We need the middle piece of a small servo's case, which also carries the gear train from below. Datum: case centre, x to the front, z from the base's rim.

- Base joins at z 6.5; cover at z 23, outline 35.2 x 22.2 mm.
- Cover's M1.6 screws (x, y): 15.4, ±8.4 and -14.3, ±8.6; its 2 mm dowels: -15.4, 5.9 and 4.2, 9.3.
- Base's M1.6 screws: 15.6, ±7.1 from below, and one from each side at x -14.9, z 3.7; its 2 mm dowels: 15.6, ±3.9.
- Axes (x, y): output 8.4, 0; middle -1.32, 2.33; rear -7.36, -3.29; motor -8.86, 0.32.
- Motor: 15 across, 19 long, face at z 19.7, 3.5 pilot, two M1.6 threads 5 from its axis. It sheds 2.7 W.
- Bushes: 3.5 outside (middle), 3 (rear), tops at z 21.7 and 21.5. A wheel turns just above.
- A 6 mm shaft passes through; grease above must stay there.
- Its gear, 18.9 across, z 12.2 to 17.4, meshes through the front. A disc on it, 18.6 across, reaches z 17.8.
- A lug 2.6 wide at radius 5.8, down to z 21.7, points to -13.5 degrees at mid travel. Stop it 98 degrees each way, at 2.45 N m.
- Two motor wires go up with their plug, 3.6 x 1.8 with corners chamfered 0.3 or more, to the cover's passage at 0.8, -8.45.

Dry rooms; 12,000 a year.

At 12,000 a year a hollow piece with this many seats pays for a die. It is cast in A380 as a cup that opens downward, with 1 degree of draft outside and 2 inside. Slides form the front window, 17 x 9.2 mm, and four vents a side next to the motor.

The cup's top is the gear deck, 1 mm thick. From it hang a motor seat, machined at z 19.7, and a gland bored 7.65 mm. A 1 mm O-ring on the 6 mm shaft is squeezed there by about 0.18 mm and holds the grease back.

The bush seats are machined from above, 1.4 mm deep, and blind, so they keep their grease too. Both joints are cast with 0.3 mm of stock and milled flat.

The lug presses with 2.45 N m / 5.8 mm = 422 N. Each stop therefore widens outward and runs into the side wall. Two legs reach down into the base and take screws from the sides. A slot by the side wall lets the wires up.

The part in build123d (millimetres):

```python
"""Mid-case."""

import math
from build123d import *

LENGTH, WIDTH, CORNER, WALL, EDGE = 35.2, 22.2, 1.3, 1, 0.3
END, SIDE = LENGTH / 2, WIDTH / 2
INNER_END, INNER = END - WALL, SIDE - WALL
OUT_DRAFT, IN_DRAFT, STOCK, CORE_R = 1, 2, 0.3, 0.5  # base, mid-case and cover are die castings, with stock on joints and seats
BASE_TOP = 6.5
COVER_Z = 23
TOP = 38.5
WINDOW_HALF, SILL, LINTEL, WINDOW_BACK = 8.5, 10.5, 19.7, 12.5
SILL_GROOVE_Z, SILL_GROOVE, SILL_GROOVE_DEEP, POST_SEAM = 8.5, 1.5, 0.6, 16
VENT_X, VENT_LONG, VENT_HIGH, VENT_DEEP = -10.5, 5, 1.4, 1.7  # right through the wall, beside the motor
VENT_ZS = [11.1 + 2.9 * k for k in range(4)]


def flare(z):
    """How much further out than at the cover's joint the case's walls stand at that height."""
    return (COVER_Z - z) * math.tan(math.radians(OUT_DRAFT))


def pair(x, y):
    return [(x, -y), (x, y)]


def polar(start, distance, angle):
    return start[0] + distance * math.cos(math.radians(angle)), start[1] + distance * math.sin(math.radians(angle))


SCREW, SCREW_CLEAR, SCREW_CORE, SCREW_SINK = 1.6, 1.8, 1.25, 3.2
FRONT_SCREWS = pair(15.4, 8.4)
REAR_SCREWS = pair(-14.3, 8.6)
CASE_THREAD, CASE_DRILL = 4.8, 5.4
BASE_SCREWS = pair(15.6, 7.1)
LEG_SCREW_X, LEG_SCREW_Z = -14.9, 3.7
MOTOR_PINION, FIRST_WHEEL = (0.3, 8, 0.45, 20.6, 1.9), (0.3, 44, -0.45, 21.7, 0.8)
SECOND_PINION, THIRD_WHEEL = (0.3, 10, 0.4, 23.8, 6.8), (0.3, 45, -0.4, 28.6, 2)
THIRD_PINION, OUTPUT_WHEEL = (0.4, 10, 0.4, 24, 4.6), (0.4, 40, -0.4, 24, 4.4)
OUTPUT_X, LAST_WAY, MOTOR_WAY, REAR_WAY = 8.4, 166.5, 195, 223  # the ways from the output to the middle axis, and from there to the other two


def centres(pinion, wheel):
    return pinion[0] * (pinion[1] + wheel[1]) / 2


OUTPUT = (OUTPUT_X, 0)
MIDDLE = polar(OUTPUT, centres(THIRD_PINION, OUTPUT_WHEEL), LAST_WAY)
MOTOR_AT, REAR = polar(MIDDLE, centres(MOTOR_PINION, FIRST_WHEEL), MOTOR_WAY), polar(MIDDLE, centres(SECOND_PINION, THIRD_WHEEL), REAR_WAY)
OUTPUT_TURN = LAST_WAY - 180
STOP_ANGLE = 98
LUG = (2.6, 2.6, 2.3)
STOP_R = 4.4
STOP_THICK = 2
MOTOR_BOSS = 3.5
MOTOR_BORE = 15.3
MOTOR_SCREWS = [polar((0, 0), 5, way) for way in (45, 225)]
MOTOR_ROOM, POST_FRONT, SILL_BACK = 15.8, -13, 14.1
DECK_Z = LINTEL
ROOF = 20.3
DECK_TOP = 21.3
BUSH_BOSS_TOP = 21.5
SLIP = 0.03
MIDDLE_BUSH = (3.5, 2.5)
REAR_BUSH = (3, 2)
PIN_BUSH_DEEP = 1.4
DOWEL, DOWEL_LONG, DOWEL_SPARE = 2, 6, 0.6
DOWELS, DOWEL_Z = [(-15.4, 5.9), (4.2, 9.3)], 20.6  # they set the cover on the mid-case
BASE_DOWELS, BASE_DOWEL_Z = pair(15.6, 3.9), 2.7  # and these the base under it
GLAND_D, GLAND_Z, GLAND_BORE, GLAND_DEEP, SHAFT_HOLE = 9.8, 18.2, 7.65, 1.3, 6.2
LEG_Z = 1.9
LEG_OUT = 9
WIRE_WAY_AT = (0.8, -8.45)
WIRE_WAY = (4.2, 2.1)
UP = (Align.CENTER, Align.CENTER, Align.MIN)


def rounded(corners, play=0):
    """A face through corners (x, y, radius), drawn in all round by play."""
    if sum(a[0] * b[1] - a[1] * b[0] for a, b in zip(corners, corners[1:] + corners[:1])) < 0:
        corners = corners[::-1]
    points, arcs = [Vector(x, y) for x, y, _ in corners], []
    for k, here in enumerate(points):
        come, go = (here - points[k - 1]).normalized(), (points[(k + 1) % len(points)] - here).normalized()
        turn = math.atan2(come.cross(go).Z, come.dot(go))
        inward = Vector(-come.Y - go.Y, come.X + go.X).normalized()
        here, radius = here + inward * (play / math.cos(turn / 2)), corners[k][2] and max(corners[k][2] - math.copysign(play, turn), 0)
        run, rise = radius * abs(math.tan(turn / 2)), math.copysign(radius * (1 / math.cos(turn / 2) - 1), turn)
        arcs.append((here - come * run, here + inward * rise, here + go * run))
    with BuildSketch() as face:
        with BuildLine():
            for before, arc in zip(arcs[-1:] + arcs, arcs):
                if (arc[0] - before[2]).length > 1e-6:
                    Line(before[2], arc[0])
                if (arc[2] - arc[0]).length > 1e-6:
                    ThreePointArc(*arc)
        make_face()
    return face.sketch


def symmetric(half, play=0):
    """The same from the corners of its +y half."""
    return rounded(half + [(x, -y, r) for x, y, r in reversed(half)], play)


def level(z, face):
    return Plane.XY.offset(z) * face


def flank(side, at):
    """The plane of a side face, looking outward; its coordinates are (-side * x, z)."""
    return Plane((0, side * at, 0), x_dir=(-side, 0, 0), z_dir=(0, side, 0))


def round_face(centre, d):
    with BuildSketch() as face, Locations(centre):
        Circle(d / 2)
    return face.sketch


def drafted(face, start, end, angle=IN_DRAFT, bevel=0.0, radius=0.0):
    """The face at height start, drawn in by the draft on its way to end; there its edge may be broken or rounded."""
    with BuildPart() as body:
        extrude(level(start, face), abs(end - start), taper=angle)
        if bevel:
            chamfer(body.faces().sort_by(Axis.Z)[-1].edges(), bevel)
        if radius:
            fillet(body.faces().sort_by(Axis.Z)[-1].edges(), radius)
        if end < start:
            mirror(about=Plane.XY.offset(start), mode=Mode.REPLACE)
    return body.part


def case_face(z):
    return symmetric([(-END, SIDE, CORNER), (END, SIDE, CORNER)], -flare(z))


def leg_face(side):
    """A leg of the mid-case, which takes a side screw"""
    return rounded([(x, side * y, 0.5) for x, y in ((-16.5, 5.8), (-16.5, LEG_OUT), (-13.2, LEG_OUT), (-13.2, 7.3), (-14.7, 5.8))])


def chamber_face():
    """The hollow of the mid-case, for the window gear and the motor"""
    side = INNER + flare(BASE_TOP)
    with BuildSketch() as face:
        add(symmetric([(POST_FRONT, side, 1), (SILL_BACK, side, 2.5)]))
        with Locations(MOTOR_AT):
            Circle(MOTOR_ROOM / 2)
        fillet(face.vertices().sort_by_distance((POST_FRONT, 0))[:3].filter_by(lambda corner: abs(corner.X - POST_FRONT) < 0.01), 0.8)
    return face.sketch


def wire_way_face(play=0):
    with BuildSketch() as face:
        with Locations(WIRE_WAY_AT):
            SlotOverall(*(size + 2 * play for size in WIRE_WAY))
    return face.sketch


def stop_point(side, radius, behind=0):
    """On the face that the output wheel's lug meets at that end, or so far behind it."""
    way = OUTPUT_TURN + side * STOP_ANGLE
    return polar(polar(OUTPUT, radius, way), LUG[1] / 2 + behind, way + side * 90)


def stop_face(side):
    """A stop on the deck. It widens toward the wall, and runs into it"""
    (x, y), (u, v) = DOWELS[1], WIRE_WAY_AT
    root = [stop_point(1, 10.4), (x, y + 1), (x, y - 1.2)] if side > 0 else [stop_point(-1, 10.4), (u, v), (u, v + 2)]
    return rounded([(*corner, 0.5) for corner in (stop_point(side, STOP_R), *root, stop_point(side, STOP_R, STOP_THICK))])


def gear_room_face():
    """The room of the gear train, round the screw posts and the ribs for a dowel and the wires"""
    front, (x, _), (dowel, _) = [(13.5, INNER, 1), (13.5, 6.5, 1.6), (INNER_END, 6.5, 1)], WIRE_WAY_AT, DOWELS[1]
    return rounded([(-INNER_END, 4.1, 1), (-13.6, 4.1, 1.6), (-12.4, 7, 2), (-12.4, INNER, 1), (dowel - 2.6, INNER, 1), (dowel, 7, 1.3), (dowel + 2.6, INNER, 1),
                    *front, *[(u, -v, r) for u, v, r in reversed(front)], (x + 3, -INNER, 0.8), (x + 3, -6.45, 2), (x - 3, -6.45, 2), (x - 3, -INNER, 0.8),
                    (-12.5, -INNER, 1), (-12.5, -6.8, 1.7), (-INNER_END, -6.8, 1)], 0.1)


def mid_case_hollow():
    """The chamber. From its roof hang the motor's seat, the boss of the middle bush and the shaft's gland"""
    with BuildPart() as hollow:
        add(drafted(chamber_face(), BASE_TOP - STOCK, ROOF, radius=CORE_R))
        for centre, d, z in ((MOTOR_AT, MOTOR_ROOM, DECK_Z - STOCK), (MIDDLE, MIDDLE_BUSH[0] + 2 * WALL, DECK_Z - STOCK), (OUTPUT, GLAND_D, GLAND_Z)):
            add(drafted(round_face(centre, d), ROOF, z), mode=Mode.SUBTRACT)
        add(drafted(round_face(OUTPUT, SHAFT_HOLE - 2 * STOCK), GLAND_Z, DECK_TOP))
    return hollow.part


def window_opening():
    """The window, and the groove under its sill."""
    with BuildPart() as opening:
        with BuildSketch(Plane.YZ.offset(END + flare(0))) as window, Locations((0, (SILL + LINTEL) / 2)):
            RectangleRounded(2 * WINDOW_HALF, LINTEL - SILL, 1.1)
        extrude(window.sketch, WINDOW_BACK - END, taper=IN_DRAFT)
        with BuildSketch(Plane.YZ.offset(END + flare(0))) as groove, Locations((0, SILL_GROOVE_Z)):
            SlotOverall(2 * WINDOW_HALF, SILL_GROOVE)
        extrude(groove.sketch, -SILL_GROOVE_DEEP, taper=IN_DRAFT)
    return opening.part


def vents(side):
    with BuildPart() as slots:
        with BuildSketch(flank(side, SIDE + flare(0))) as faces, Locations([(-side * VENT_X, z) for z in VENT_ZS]):
            RectangleRounded(VENT_LONG, VENT_HIGH, CORE_R)
        extrude(faces.sketch, -VENT_DEEP, taper=IN_DRAFT)
    return slots.part


def mid_case_casting():
    """A cup that parts at its lower rim. Its top is the gear deck, with the two stops."""
    low, high = BASE_TOP - STOCK, COVER_Z + STOCK
    with BuildPart() as case:
        add(drafted(case_face(low), low, high, OUT_DRAFT))
        add([mid_case_hollow(), drafted(gear_room_face(), high, DECK_TOP, radius=CORE_R)], mode=Mode.SUBTRACT)
        for side in (-1, 1):
            add([drafted(leg_face(side), low, LEG_Z), drafted(stop_face(side), DECK_TOP, high)])
        for place, (seat, _) in ((MIDDLE, MIDDLE_BUSH), (REAR, REAR_BUSH)):
            add(drafted(round_face(place, seat + WALL), DECK_TOP, BUSH_BOSS_TOP))
        add([drafted(wire_way_face(0.05), high, ROOF, OUT_DRAFT), window_opening(), vents(-1), vents(1)], mode=Mode.SUBTRACT)
        for side in (-1, 1):  # the line that sets off the window's posts
            with Locations(Location((POST_SEAM, side * (SIDE + flare(0)), 0), (side * OUT_DRAFT, 0, 0))):
                Box(EDGE, EDGE, TOP, rotation=(0, 0, 45), align=UP, mode=Mode.SUBTRACT)
    return case.part


with BuildPart() as case:
    add(mid_case_casting())
    split(bisect_by=Plane.XY.offset(COVER_Z), keep=Keep.BOTTOM)
    with BuildSketch(Plane.XY.offset(BASE_TOP)) as joint:
        Rectangle(2 * LENGTH, 2 * WIDTH)
        add([leg_face(-1), leg_face(1)], mode=Mode.SUBTRACT)
    extrude(joint.sketch, -STOCK, mode=Mode.SUBTRACT)
    with Locations((*MOTOR_AT, BASE_TOP)):
        Cylinder(MOTOR_BORE / 2, DECK_Z - BASE_TOP, align=UP, mode=Mode.SUBTRACT)
    with Locations((*OUTPUT, GLAND_Z)):
        Cylinder(GLAND_BORE / 2, GLAND_DEEP, align=UP, mode=Mode.SUBTRACT)
        Cylinder(SHAFT_HOLE / 2, DECK_TOP - GLAND_Z, align=UP, mode=Mode.SUBTRACT)
    with Locations((*MOTOR_AT, BUSH_BOSS_TOP)):
        Hole((MOTOR_BOSS + SLIP) / 2, BUSH_BOSS_TOP - DECK_Z)
    with Locations((*MOTOR_AT, DECK_TOP)), Locations(MOTOR_SCREWS):
        CounterSinkHole(SCREW_CLEAR / 2, SCREW_SINK / 2, 2, 90)
    for place, (seat, _) in ((MIDDLE, MIDDLE_BUSH), (REAR, REAR_BUSH)):  # blind, so that they keep their grease
        with Locations((*place, BUSH_BOSS_TOP)):
            Hole(seat / 2, PIN_BUSH_DEEP)
    with Locations(Plane.XY.offset(COVER_Z)):
        with Locations(FRONT_SCREWS + REAR_SCREWS):
            Hole(SCREW / 2, CASE_THREAD)
            Hole(SCREW_CORE / 2, CASE_DRILL)
        with Locations(DOWELS):
            Hole(DOWEL / 2, COVER_Z - DOWEL_Z + DOWEL_SPARE)
    with Locations(Plane.XY.offset(BASE_TOP)):
        with Locations(BASE_SCREWS):
            Cylinder(SCREW / 2, SILL + WALL - BASE_TOP, align=UP, mode=Mode.SUBTRACT)
        with Locations(BASE_DOWELS):
            Cylinder((DOWEL + SLIP) / 2, BASE_DOWEL_Z + DOWEL_LONG + DOWEL_SPARE - BASE_TOP, align=UP, mode=Mode.SUBTRACT)
    for side in (-1, 1):
        with Locations(flank(side, LEG_OUT)), Locations((-side * LEG_SCREW_X, LEG_SCREW_Z)):
            Hole(SCREW / 2, 4)

result = case.part
```
